A gripper's fingers need a soft gripping face that holds objects of up to 1.5 kg by friction, with each finger pressing at 75 N. The flat on each finger is 54 mm long; it is 7 mm wide at the tip, 17 mm wide 23 mm further back and 31 mm wide 48 mm back, and when the gripper is shut the two opposite flats stand 3 mm apart and the soft faces should just meet. Indoor use in dry rooms, with the odd vegetable or oily packet, and 200 pieces a year.

Two faces share the 3 mm gap, so each pad is 1.5 mm thick, a plain sheet thickness. Shut, they meet on the centre line and also cushion the end of the stroke.

Holding 1.5 kg takes 14.7 N. With 75 N on each of two faces, a friction coefficient of 14.7 / 150 = 0.1 is enough at rest; dry rubber gives several times that, which leaves room for acceleration. NBR withstands oily packets, but a film of oil can bring the coefficient down to between 0.1 and 0.2, which leaves little or no room at 1.5 kg. Until a lift with an oiled packet shows more, such packets should stay under 0.5 kg, which needs only 4.9 / 150 = 0.03.

The outline tapers from 24 mm wide to 6 mm at the tip over a length of 52 mm. It stays inside the finger's edge everywhere, by 0.5 mm at the tip, so that no rubber overhangs and peels. Corners have a 1 mm radius for the same reason. The area is about 780 mm², so full force spread over it is only 0.1 MPa.

A laser cuts the shape from sheet without a die, and the flat back is bonded on.

The part in CadQuery (millimetres):

```python
"""Finger pad. z runs along the finger, whose tip is at z = 156; the gripping face is at x = 0 and the bonded back at x = 1.5."""

import cadquery as cq

FINGER_HALF = 29
FINGER_KNEE = 84
FINGER_TIP = 156
FINGER_EDGE = [(FINGER_HALF, FINGER_KNEE), (15.5, 108), (8.5, 133), (3.5, FINGER_TIP)]
PAD_T, PAD_Z0, PAD_HALF = 1.5, 104, 12

tip = FINGER_EDGE[-1][0] - 0.5
pad = (
    cq.Workplane("YZ")
    .polyline([(-PAD_HALF, PAD_Z0), (PAD_HALF, PAD_Z0), (tip, FINGER_TIP), (-tip, FINGER_TIP)])
    .close()
    .extrude(PAD_T)
    .edges("|X")
    .fillet(1)
)

result = pad
```
